A 40 mm servo motor of about 0.6 kg drives a robot's ankle through a toothed belt, and this part holds the motor and lets the belt be tensioned. Take the motor's axis as datum, with x along the belt. The motor has a 16 mm pilot, 1.5 high, and three M3 threads on a 28 mm circle. The link offers a flat seat with M3 threads at y = ±24.5. The seat lies in a recess 44 mm along x and 41 across, its corners rounded to 17, with bays 17 wide reaching to y = ±30. The motor hangs under the plate, through a round-ended opening in the seat, 43.6 mm along x and 40.6 across, so the plate bears on the seat almost only at the bays. The pulley's underside runs 8 mm above the seat. The belt pulls with up to 100 N along x, and 1.5 mm of adjustment is wanted each way. Two a year are enough.

The job is flat, so a plate does it: 3 mm stainless steel, laser-cut and tumbled, with no bends and no coating to wear where it slides.

The body is 40 mm square with 17 mm corners, like the recess. Two ears, 13 mm wide, make it 59 mm long and reach the link's threads. Their slots are 6.4 × 3.4 mm, which gives an M3 screw 1.5 mm of travel each way along the belt. Tightened to about 1 kN each, two screws hold 2 × 1,000 × 0.15 = 300 N by friction, three times the belt's pull.

A 16.3 mm hole centres the motor's pilot, which is shorter than the plate is thick. The motor's screws have button heads 1.7 mm high, so under the pulley the stack is 4.7 mm and clears it by 3.3 mm.

The model, in CadQuery:

```python
"""Ankle motor plate."""

import cadquery as cq

CLEAR = {3: 3.4, 4: 4.5, 5: 5.5, 6: 6.6, 8: 9}
ANKLE_MOTOR_D = 40
MOTOR_PILOT, MOTOR_PCD, PLATE_EAR = {30: 10, 40: 16}, {30: 19, 40: 28}, {30: 19.5, 40: 24.5}  # by the motor's diameter
PLATE_T = 3
TENSION = 1.5


def plate_outline(d):
    """A motor plate, x along the belt's pull."""
    body = cq.Workplane("XY").rect(d, d).extrude(PLATE_T).edges("|Z").fillet(d / 2 - 3)
    ears = cq.Workplane("XY").rect(13, 2 * (PLATE_EAR[d] + 5)).extrude(PLATE_T).edges("|Z").fillet(4)
    return body.union(ears)


def motor_plate(d):
    pilot = cq.Workplane("XY").circle((MOTOR_PILOT[d] + 0.3) / 2).extrude(PLATE_T)
    screws = cq.Workplane("XY").polarArray(MOTOR_PCD[d] / 2, 0, 360, 3).circle(CLEAR[3] / 2).extrude(PLATE_T)
    slots = (
        cq.Workplane("XY")
        .pushPoints([(0, -PLATE_EAR[d]), (0, PLATE_EAR[d])])
        .slot2D(CLEAR[3] + 2 * TENSION, CLEAR[3])
        .extrude(PLATE_T)
    )
    return plate_outline(d).cut(pilot).cut(screws).cut(slots)


result = motor_plate(ANKLE_MOTOR_D)
```
